At the upper end of a wash tunnel, spray can escape past the end of the last side door, toward the conveyor's gear motor. Design a shield that stops it. One per machine, 40 a year, no special tooling.

Take the outer face of the tunnel's end wall as datum, at its side edge; heights are square to the tunnel's 12.5° slope, from the pan's shoulder. The door's outer face stands 26 mm outside that edge. The door reaches from height 41.5 to 580 and ends 3 mm behind the datum face.

The gearbox's seat projects from the wall with its top at height 46, starting 5 mm inward of the edge. A 20 mm cable conduit leaves the wall at height 200, 41.5 mm inward of the edge. The drive's cover begins 176 mm from the wall.

It carries only spray, the daily hose and an occasional knock. The wall is 304 stainless, and the water holds a little peracetic acid.

The leak is a tall slot 26 mm wide, between the wall's edge and the door's outer face. A flat flange across it is enough to stop the spray, so I fold the shield from 1.5 mm sheet. 304 matches the wall it is welded to and stands the dilute disinfectant.

The flange is 40 mm wide: 26 mm covers the slot and 14 mm laps onto the wall for the weld. That lap also stays clear of the cable conduit.

Only this narrow lap holds the part, so its free side needs stiffness. The sheet turns 53 mm out from the wall, flush with the door's face, and ends in a 20 mm lip turned inward. This channel resists the hose and knocks better than a flat strip, and leaves more than 120 mm to the drive's cover.

It is 530 mm tall, from height 50 to the door's top at 580. Starting at 50 keeps it 4 mm above the gearbox's seat, and leaves the lowest 8.5 mm of the slot open.

The part in CadQuery (millimetres):

```python
"""Splash shield.

x runs inward from the door's outer face, 26 mm outside the wall's edge.
y = 0 is the end wall's inner face, 2 mm behind the datum face; the shield stands out toward -y.
z runs up the wall from height 50.
"""

import cadquery as cq

SKIN = 1.5  # the shield's sheet
PLATE = 2  # thickness of the end wall
DOOR_DEPTH = 20
DOOR_TOP = 580

# keeps spray off the conveyor drive
SHIELD_OUT = 55
SHIELD_FLANGE = 40
SHIELD_H = (50, DOOR_TOP)

INNER_BEND = SKIN
OUTER_BEND = INNER_BEND + SKIN

# The section of a folded sheet: out along the outer face, back along the inner one
shield = (
    cq.Workplane("XY")
    .moveTo(SHIELD_FLANGE, -PLATE)
    .lineTo(OUTER_BEND, -PLATE)
    .tangentArcPoint((-OUTER_BEND, -OUTER_BEND))
    .lineTo(0, -SHIELD_OUT + OUTER_BEND)
    .tangentArcPoint((OUTER_BEND, -OUTER_BEND))
    .lineTo(DOOR_DEPTH, -SHIELD_OUT)
    .lineTo(DOOR_DEPTH, -SHIELD_OUT + SKIN)
    .lineTo(OUTER_BEND, -SHIELD_OUT + SKIN)
    .tangentArcPoint((-INNER_BEND, INNER_BEND))
    .lineTo(SKIN, -PLATE - OUTER_BEND)
    .tangentArcPoint((INNER_BEND, INNER_BEND))
    .lineTo(SHIELD_FLANGE, -PLATE - SKIN)
    .close()
    .extrude(SHIELD_H[1] - SHIELD_H[0])
)

result = shield
```
